Two of these guards, one at the front and one at the rear, close the body of a wafer pre-aligner around its turning shaft and its wiring, so 800 are needed a year. Taking the centre of the base plate's upper face as datum, each guard fastens to two uprights, 45 mm wide with outer faces at x ±125, which have M3 threads at y ±11 and heights 25, 111 and 197 mm; the top plate's rim, 254 x 137 mm with corners of R24, has its underside at height 222.5, and inside it a step of 249.2 x 132.2 mm reaches 3.5 mm lower. The guards carry no load but handling, come off for service, and are wiped with diluted isopropanol in a clean room.

Front and rear have the same threads and the same rim, so one piece can serve both if it is symmetrical. I make it a U that covers half of the body; the second is turned by 180 degrees.

It is 1.5 mm sheet of 5052, laser-cut flat, rolled to an inner radius of 22 mm at the two corners, and anodised. The blank is about 366 x 222 mm, and no forming die is needed.

The outside measures 253 mm over the ends, which sets it 0.5 mm back under the top plate's rim. The upper edge reaches 3.1 mm over the step with 0.4 mm of play, so the step locates the sheet before any screw is in. Another 0.4 mm stays free under the rim.

The two halves stop 0.8 mm apart in the middle of the uprights, where solid metal closes the seam. The screw holes are 3.8 mm for M3, since two bends add their errors before the holes meet the threads.

CAD program (OpenSCAD, mm):

```openscad
// Cover. The front half; the rear one is the same piece turned round.

$fn = 96;

eps = 0.01;

BASE_T = 6;
BODY_L = 254;
BODY_W = 137;
BODY_H = 233;
BODY_R = 24;
TOP_RIM = 4.5;
COVER_T = 1.5;
COVER_SETBACK = 0.5;
COVER_PLAY = 0.4;
COVER_SEAM = 0.8;  // the two halves meet on the uprights
COVER_H = BODY_H - BASE_T - TOP_RIM - COVER_PLAY;
INSIDE_X = BODY_L / 2 - COVER_SETBACK - COVER_T;
COVER_SCREW_Y = 11;
COVER_SCREW_ZS = [25, 111, 197];  // above the base plate
COVER_HOLE = 3.8;  // wide, for the scatter of two bends

// Goes down from the origin, open at both ends.
module bore(d, depth) {
    translate([0, 0, -depth - eps])
        cylinder(d = d, h = depth + 2 * eps);
}

module body_outline(inset) {
    offset(r = BODY_R - inset)
        square([BODY_L - 2 * BODY_R, BODY_W - 2 * BODY_R], center = true);
}

module cover() {
    difference() {
        linear_extrude(height = COVER_H)
            difference() {
                body_outline(COVER_SETBACK);
                body_outline(COVER_SETBACK + COVER_T);
                translate([-BODY_L / 2, -COVER_SEAM / 2])
                    square([BODY_L, BODY_W]);
            }
        for (s = [-1, 1], z = COVER_SCREW_ZS)
            translate([s * (INSIDE_X + COVER_T), -COVER_SCREW_Y, z])
                rotate([0, s * 90, 0])
                    bore(COVER_HOLE, COVER_T);
    }
}

cover();
```
